- Bearing for the tilt pivot of a mixer drum, one on top of each of two posts 850 mm apart.
- A 30 mm steel journal turns in it by hand, slowly and less than one turn.
- The journal's axis is 21 mm above a flat steel seat, 28 mm along the axis and 38 mm across.
- Free length between the turning shoulders: 66 mm at one post, where the yoke is located sideways, and 70 mm at the other, which must float. The same part serves both.
- Load: 1,500 N down together with 4,300 N fore and aft.
- Slurry and rain. The user greases it from the back with a hand gun, through a standard M6 nipple with 5.5 mm of thread.
- 3,000 a year.

For slow turning in dirt, a plain greased steel bearing is enough. The two loads add up to about 4,550 N; over 30 × 64 mm that is only 2.4 MPa.

The sleeve is turned from thick S355 tube, which welds well. An outside of 42 mm rests on the seat with the axis 21 mm up. The length of 64 mm leaves 1 mm at each end on the locating post and 3 mm on the floating one, so one part does for both.

Welding pulls two seats 850 mm apart out of line, so the bore is finished in line after welding, to 30.3 mm. The 0.3 mm of play leaves room for grease and for what misalignment remains. The wall of 5.85 mm just takes the nipple's thread, tapped halfway along the back. Both ends have 0.5 mm chamfers. The bore and thread are masked when the frame is painted.

CAD program (FreeCAD, mm):

```python
"""Sleeve, drawn standing on end: the journal's axis is z, one end is at z = 0 and the back is towards +y."""

import FreeCAD as App
import Part
from FreeCAD import Vector

PIPE_D = 42
EDGE = 0.5
SLEEVE_L = 64
PIVOT_D = 30
PIVOT_PLAY = 0.3
NIPPLE_M = 6
PIVOT_BORE = PIVOT_D + PIVOT_PLAY

body = Part.makeCylinder(PIPE_D / 2, SLEEVE_L).cut(
    Part.makeCylinder(PIVOT_BORE / 2, SLEEVE_L)
)
body = body.makeChamfer(EDGE, [e for e in body.Edges if isinstance(e.Curve, Part.Circle)])
d = NIPPLE_M
z = SLEEVE_L / 2

nipple_hole = Part.makeCylinder(d / 2, PIPE_D, Vector(0, 0, z), Vector(0, 1, 0))

result = body.cut(nipple_hole)
Part.show(result)
```
